One L-shaped piece serves a toy helicopter as leg, rear post and frame tie. Eight go into each kit, so 400,000 are needed a year, in two colours.

Measured in mm from the foot hole:
- At (0, 0) it grips a cross axle, 4.78 mm over arms 1.8 mm thick, which a child slides with 5 to 12 N.
- At (8, 0), (24, 0) and (24, 8) it takes 4.8 mm snap pins; (16, 0) should take one in other builds. Each place has a 4.85 mm hole and recesses 6.2 x 0.8 mm on both faces.
- Layers are 8 mm apart, and so are neighbouring beams in one layer.
- As a leg it is held at (24, 0) and (24, 8) while a rail is pressed on at the foot with 17 N, along the holes.
- Room temperature, indoor play.

Held at the corner and pressed at the foot, the leg is a short cantilever. I mould it in ABS as an L of 31.4 x 15.4 mm, 7.4 mm wide and 7.8 mm thick, so that it clears its neighbours on the 8 mm grid.

Pockets between the holes keep the walls near 1 mm and leave a 1.2 mm web. In the last pocket before the corner, 20 mm from the foot, two walls of about 1.07 x 7.8 mm carry the bending. Their second moment is 84 mm⁴, so the stress is 17 x 20 x 3.9 / 84, or 16 MPa. ABS bears that.

The foot hole is a cross with two gripping flats 4.70 mm apart. A 1 mm slit toward the next hole lets them spring over the 4.78 mm axle. The other four holes are round and cored from both faces, narrowest in the middle. One mould makes both colours.

The model, in FreeCAD:

```python
"""Small angle."""

import math
import FreeCAD as App
import Part
from FreeCAD import Vector

PITCH = 8
HOLE = 4.85  # pin hole at its waist; the draft opens it to 4.9
CBORE, CBORE_DEEP = 6.2, 0.8  # its counterbore, on both faces
BEAM_T, BEAM_W = 7.8, 7.4  # beam section, along the holes and across them
AXLE, AXLE_ARM = 4.78, 1.8  # cross axle, over its arms and through one
CROSS_PLAY = 0.07  # a cross hole clears the axle by this much, over the arms and across each
GRIP = 0.08  # but for two flats on opposite arms, which spring apart by this much: 5 to 12 N to slide
DRAFT = 0.55
EDGE = 0.2  # rounding of a beam's edges
LEAD_IN = 0.3
RELIEF = 1.0
BEAM_RELIEF = 4.2
WEB = 1.2  # between the two pockets that core out a beam from hole to hole
POCKET_W, POCKET_BOSS, POCKET_R = 5.2, 7.25, 0.35


def line(a, b):
    return Part.LineSegment(a, b).toShape()


def arc(a, mid, b):
    return Part.Arc(a, mid, b).toShape()


def tapered(section, deep, z=0, taper=DRAFT):
    """Solid on a section at height z, which grows by the taper on its way up."""
    low = section(0)
    high = section(deep * math.tan(math.radians(taper)))
    low.translate(Vector(0, 0, z))
    high.translate(Vector(0, 0, z + deep))
    return Part.makeLoft([low, high], True, True)


def beam(grow=0):
    """Outline of the two runs, with round ends and a round outer corner."""
    r = BEAM_W / 2 + grow
    inner = 0.002 - grow  # the inner corner is all but sharp at the waist, and the draft rounds it
    a, b, c = corners
    q = r * math.sqrt(0.5)
    k = inner * (1 - math.sqrt(0.5))
    p = [
        a + Vector(0, -r, 0),
        b + Vector(0, -r, 0),
        b + Vector(r, 0, 0),
        c + Vector(r, 0, 0),
        c + Vector(-r, 0, 0),
        b + Vector(-r, r + inner, 0),
        b + Vector(-r - inner, r, 0),
        a + Vector(0, r, 0),
    ]
    return Part.Wire([
        line(p[0], p[1]),
        arc(p[1], b + Vector(q, -q, 0), p[2]),
        line(p[2], p[3]),
        arc(p[3], c + Vector(0, r, 0), p[4]),
        line(p[4], p[5]),
        arc(p[5], b + Vector(-r - k, r + k, 0), p[6]),
        line(p[6], p[7]),
        arc(p[7], a + Vector(-r, 0, 0), p[0]),
    ])


def cross(grow=0):
    """Section of a cross hole. Only the flats at the ends of its y arms touch the axle."""
    r = (AXLE + CROSS_PLAY) / 2 + grow
    arm = (AXLE_ARM + CROSS_PLAY) / 2 + grow
    flat = (AXLE - GRIP) / 2 + grow
    root = 0.4 - grow
    tip = math.sqrt(r**2 - arm**2)
    half_flat = math.sqrt(r**2 - flat**2)
    middle = arm + root * (1 - math.sqrt(0.5))
    shoulder = (Vector(arm, tip, 0) + Vector(half_flat, flat, 0)).normalize() * r
    edges = []
    for s in (1, -1):
        def at(x, y):
            return Vector(s * x, s * y, 0)

        edges += [
            line(at(tip, arm), at(arm + root, arm)),
            arc(at(arm + root, arm), at(middle, middle), at(arm, arm + root)),
            line(at(arm, arm + root), at(arm, tip)),
            arc(at(arm, tip), at(shoulder.x, shoulder.y), at(half_flat, flat)),
            line(at(half_flat, flat), at(-half_flat, flat)),
            arc(at(-half_flat, flat), at(-shoulder.x, shoulder.y), at(-arm, tip)),
            line(at(-arm, tip), at(-arm, arm + root)),
            arc(at(-arm, arm + root), at(-middle, middle), at(-arm - root, arm)),
            line(at(-arm - root, arm), at(-tip, arm)),
            arc(at(-tip, arm), at(-r, 0), at(-tip, -arm)),
        ]
    return Part.Wire(edges)


def cross_hole(deep):
    """A cross hole from its waist at z = 0, and its chamfered mouth."""
    return [tapered(cross, deep), tapered(cross, LEAD_IN, deep - LEAD_IN, 45)]


def relief(grow=0):
    """The slit along x that lets the two sides of a cross hole spring."""
    r = RELIEF / 2 + grow
    start, end = RELIEF / 2, BEAM_RELIEF - RELIEF / 2
    return Part.Wire([
        line(Vector(start, -r, 0), Vector(end, -r, 0)),
        arc(Vector(end, -r, 0), Vector(end + r, 0, 0), Vector(end, r, 0)),
        line(Vector(end, r, 0), Vector(start, r, 0)),
        arc(Vector(start, r, 0), Vector(start - r, 0, 0), Vector(start, -r, 0)),
    ])


def pocket(grow=0):
    """The waisted pocket between two holes of a beam."""
    boss = POCKET_BOSS / 2 - grow
    r = POCKET_R + grow
    # centre of a rounded corner, which touches the boss and the long side
    y = POCKET_W / 2 - POCKET_R
    x = PITCH / 2 - math.sqrt((POCKET_BOSS / 2 + POCKET_R) ** 2 - y**2)
    centre = Vector(x, y, 0)
    to_boss = (Vector(PITCH / 2, 0, 0) - centre).normalize()
    side = centre + Vector(0, r, 0)
    middle = centre + (to_boss + Vector(0, 1, 0)).normalize() * r
    neck = centre + to_boss * r
    edges = []
    for s in (1, -1):
        def at(x, y):
            return Vector(s * x, s * y, 0)

        edges += [
            line(at(side.x, side.y), at(-side.x, side.y)),
            arc(at(-side.x, side.y), at(-middle.x, middle.y), at(-neck.x, neck.y)),
            arc(at(-neck.x, neck.y), at(boss - PITCH / 2, 0), at(-neck.x, -neck.y)),
            arc(at(-neck.x, -neck.y), at(-middle.x, -middle.y), at(-side.x, -side.y)),
        ]
    return Part.Wire(edges)


def facing(point, way):
    """Placement at a point, with x along way."""
    angle = math.degrees(math.atan2(way.y, way.x))
    return App.Placement(point, App.Rotation(Vector(0, 0, 1), angle))


corners = [(0, 0), (3, 0), (3, 1)]
cross_ends = [0]

corners = [Vector(x, y, 0) * PITCH for x, y in corners]
holes, pockets = corners[:1], []
for a, b in zip(corners, corners[1:]):
    length = (b - a).Length
    way = (b - a).normalize()
    steps = range(1, round(length / PITCH) + 1)
    pockets += [facing(a + way * (PITCH * (k - 0.5)), way) for k in steps]
    holes += [a + way * (PITCH * k) for k in steps]
inward = {0: corners[1] - corners[0], -1: corners[-2] - corners[-1]}
crossed = [facing(holes[k], inward[k]) for k in cross_ends]
holes = [h for h in holes if all((h - place.Base).Length > 0.01 for place in crossed)]

part = tapered(beam, BEAM_T / 2, taper=-DRAFT)
part = part.makeFillet(EDGE, [e for e in part.Edges if e.CenterOfMass.z > BEAM_T / 2 - 0.01])

tools = []
for place in pockets:
    tools.append(tapered(pocket, BEAM_T / 2, WEB / 2).transformed(place.toMatrix()))
for width, z in ((HOLE, 0), (CBORE, BEAM_T / 2 - CBORE_DEEP)):
    wide = width / 2 + BEAM_T * math.tan(math.radians(DRAFT))
    for h in holes:
        tools.append(Part.makeCone(width / 2, wide, BEAM_T, h + Vector(0, 0, z)))
for place in crossed:
    for tool in cross_hole(BEAM_T / 2) + [tapered(relief, BEAM_T / 2)]:
        tools.append(tool.transformed(place.toMatrix()))
for tool in tools:
    part = part.cut(tool)

result = part.fuse(part.mirror(Vector(0, 0, 0), Vector(0, 0, 1))).removeSplitter()
Part.show(result)
```
